Upper deck of a cleaning robot's frame. Datum: its top face; x from the centreline, y forward from mid-body, in mm.
- Stands on 20 mm square tubes at (±230, −182), (±196, 180). Lugs to a wall below: (±172, −2).
- Dust chamber passes through: 300 × 214, centred (0, 112). Two bosses on its rear wall, 9 wide at x 0, reach back to y −2. M5 at (±158, 64), (±158, 112), (±158, 160).
- Hood pillars, M5: (±70, −29). A blow on the stop button gives 100 N each.
- Computer, M4: (±55, −58), (±55, −182).
- Covers, M5: (±236, −140), (±232, −30), (±165, −243), (±160, 270), (±70, 290), (±112, 243), (±142, −222).
- Camera, M4: (−64, 244), (−64, 264). A 90 wide camera dips through the front, from y 273.
- Light board posts: (±135, −281), (0, −270).
- Screws below, driven from above: (±212, −238), (±188, −238), (±184, 218), (±160, 218), (±180, −27).
- Cables: (±200, 100).
- 2,000 a year.

So many fixing points in one plane call for a single flat plate whose outline and nearly all holes are cut in one setting. It is 3 mm S235, laser-cut, welded to the tubes and lugs, and powder coated with the frame.

The plate is thinner than its screws, so M4 and M5 self-clinching nuts are pressed in from below.

The chamber's window is 302 × 216 mm, 1 mm clear all round. A notch 16 mm wide in its rear edge, back to y −4, lets the chamber's bosses pass. At the front a notch 100 mm wide runs back to y 234 for the camera. Holes of 11 mm let a straight driver reach the screws below, and two 30 mm holes take cable grommets.

The blow on the stop button decides the strip behind the chamber. Between the window and the rear cut-outs it is 47 mm wide. Taken as resting on the lugs alone, it sees 100 × 59 = 5.9 N m at its inner end, or about 84 MPa.

The model, in build123d:

```python
"""Top deck. x and y are as in the brief; z is the height over the floor, so the top face lies at z = 655."""

from build123d import *

FAR = 1000
HULL_BACK = -207
STRIP_Z = 675
SLOT_Z = (198, 238)
SCREW_WELLS, STUD_WELLS = [(s * 112, 243) for s in (1, -1)], [(s * 142, -222) for s in (1, -1)]  # the top cover is screwed under the hood, and pushed onto studs under the console
HINGE_X = 70
HINGE_Y = -16
HINGE_HOLES = (13, -13, 26)
PILLARS = [(s * HINGE_X, HINGE_Y + HINGE_HOLES[1]) for s in (1, -1)]
CHASSIS_Z, CHASSIS_T, DECK_T, MID_Z, TOP_Z = 174, 5, 3, 375, 655  # upper faces
CHASSIS_UNDER = CHASSIS_Z - CHASSIS_T
POST_X = 250
POST_Y = -238
DECK_BACK = HULL_BACK + 8  # where both decks end inside the side covers
STUD_H = 9
BASE_STUD_H = 4
LOW_STUD_H = 3
BAY_Z, STRIP_SEAT = SLOT_Z[1] + DECK_T, STRIP_Z + 3.6
STRIP_TABS = [(s * 135, -281, STRIP_SEAT) for s in (1, -1)]
BASE_TABS = [(s * x, y, z) for s in (1, -1) for x, y, z in ((165, -341, CHASSIS_UNDER), (36, -305, MID_Z + BASE_STUD_H))]
SKIRT_TABS = [(243, 268, BAY_Z + STUD_H), (262, -150, MID_Z + LOW_STUD_H), (258, 100, MID_Z + LOW_STUD_H)]
SIDE_TABS = [(260, -110, MID_Z + STUD_H), (254, 145, MID_Z + STUD_H), (236, -140, TOP_Z), (232, -30, TOP_Z)]
REAR_TABS = [(s * x, y, z) for s in (1, -1) for x, y, z in ((110, -298, MID_Z + STUD_H), (165, -243, TOP_Z))]
FRONT_TABS = [(s * x, y, z) for s in (1, -1) for x, y, z in ((174, 320, BAY_Z + STUD_H), (162, 312, MID_Z + STUD_H), (160, 270, TOP_Z))]
INSET_TABS = [(s * x, y, z) for s in (1, -1) for x, y, z in ((60, 335, BAY_Z + STUD_H), (70, 290, TOP_Z))]
LEG_AT = (222, 218)
FOOT_BOLTS = (38, 62)
DRIVER_HOLE = 11
DECK_GROMMETS, DECK_GROMMET = [(s * 200, 100) for s in (1, -1)], (30, 23)  # hole, bore; beside the hatch, and over closed deck
CHAMBER_Y = 112
CHAMBER_HALF = (138, 95)
CHAMBER_R = 28
CHAMBER_SCREW_X = 158
CHAMBER_SCREW_PITCH = 48
BULKHEAD_Y = -5
LIGHT_AT = (0, -270)
LIGHT_POSTS = [*STRIP_TABS, LIGHT_AT]
COMPUTER_AT = (0, -120)
COMPUTER_SCREWS = (55, 62)
CAM_FOOT = [(-64, y) for y in (244, 264)]
CLINCH = {4: 5.4, 5: 6.4, 6: 8.7}  # holes for self-clinching nuts, wherever a sheet is thinner than its screw


def both(points):
    """An outline that is symmetric about its second axis, from its right half."""
    return [*points, *[(-p[0], *p[1:]) for p in reversed(points) if p[0]]]


def outline(points):
    """A face through the corners (u, v), or (u, v, radius)."""
    turn = sum(a[0] * b[1] - b[0] * a[1] for a, b in zip(points, [*points[1:], points[0]]))
    with BuildSketch() as sketch:
        Polygon(*[p[:2] for p in (points if turn > 0 else points[::-1])], align=None)
        for u, v, radius in (p for p in points if len(p) > 2 and p[2] > 0):
            fillet(sketch.vertices().sort_by_distance((u, v, 0))[0], radius)
    return sketch.face()


def oblong(half_u, half_v, radius, u=0, v=0):
    return [(u + a * half_u, v + b * half_v, radius) for a, b in ((1, -1), (1, 1), (-1, 1), (-1, -1))]


def rod(at, way, d, length, d_end=None):
    plane = Plane(at, z_dir=way)
    return Solid.make_cone(d / 2, d_end / 2, length, plane) if d_end else Solid.make_cylinder(d / 2, length, plane)


def holes(plane, *groups, start=-FAR, end=FAR):
    """Cutters for groups of round holes (diameter, places) square to a plane."""
    return [rod(plane.from_local_coords((*p[:2], start)), plane.z_dir, d, end - start) for d, places in groups for p in places]


def pair(u, v):
    return [(u, v), (-u, v)]


def around(at, du, dv):
    return [(at[0] + a * du, at[1] + b * dv) for a in (1, -1) for b in ((1, -1) if dv else (0,))]


def mirrored(places):
    return [(-p[0], *p[1:]) for p in places]


def cover_tabs(*seats):
    every = BASE_TABS + REAR_TABS + FRONT_TABS + INSET_TABS + SKIRT_TABS + SIDE_TABS + mirrored(SKIRT_TABS + SIDE_TABS)
    return [p for p in every if p[2] in seats]


def cover_screws(deck):
    return cover_tabs(deck, deck + LOW_STUD_H, deck + BASE_STUD_H, deck + STUD_H)


def foot_bolts():
    return [(s * (x - a), y) for s in (1, -1) for x, y in ((POST_X, POST_Y), LEG_AT) for a in FOOT_BOLTS]


def chamber_plan(grow):
    return oblong(CHAMBER_HALF[0] + grow, CHAMBER_HALF[1] + grow, CHAMBER_R + grow, v=CHAMBER_Y)


BULKHEAD_SCREWS = [(x, BULKHEAD_Y - 22) for x in (-180, 180)]
CHAMBER_SCREWS = around((0, CHAMBER_Y), CHAMBER_SCREW_X, CHAMBER_SCREW_PITCH)
TOP_NUTS = {5: cover_screws(TOP_Z) + SCREW_WELLS + STUD_WELLS + PILLARS + CHAMBER_SCREWS + pair(CHAMBER_SCREW_X, CHAMBER_Y), 4: around(COMPUTER_AT, *COMPUTER_SCREWS) + CAM_FOOT}

with BuildPart() as deck:
    with BuildSketch(Plane.XY.offset(TOP_Z)):
        add(outline(both([(110, -299, 200), (148, -292, 6), (148, -256, 4), (204, -256, 15), (204, DECK_BACK, 4), (250, DECK_BACK, 10), (247, 30, 300), (231, 190, 150), (205, 255, 50), (165, 285, 60), (88, 302, 100), (50, 302, 3), (50, 234, 3)])))
        for window in (chamber_plan(13), oblong(8, 8, 3, 0, 4), oblong(42, 62, 15, 155, -105), oblong(42, 62, 15, -155, -105)):
            add(outline(window), mode=Mode.SUBTRACT)
    extrude(amount=-DECK_T)
    add(holes(Plane.XY, *[(CLINCH[d], places) for d, places in TOP_NUTS.items()], (7.1, LIGHT_POSTS), (DECK_GROMMET[0], DECK_GROMMETS),
              (DRIVER_HOLE, foot_bolts() + BULKHEAD_SCREWS)), mode=Mode.SUBTRACT)

result = deck.part
```
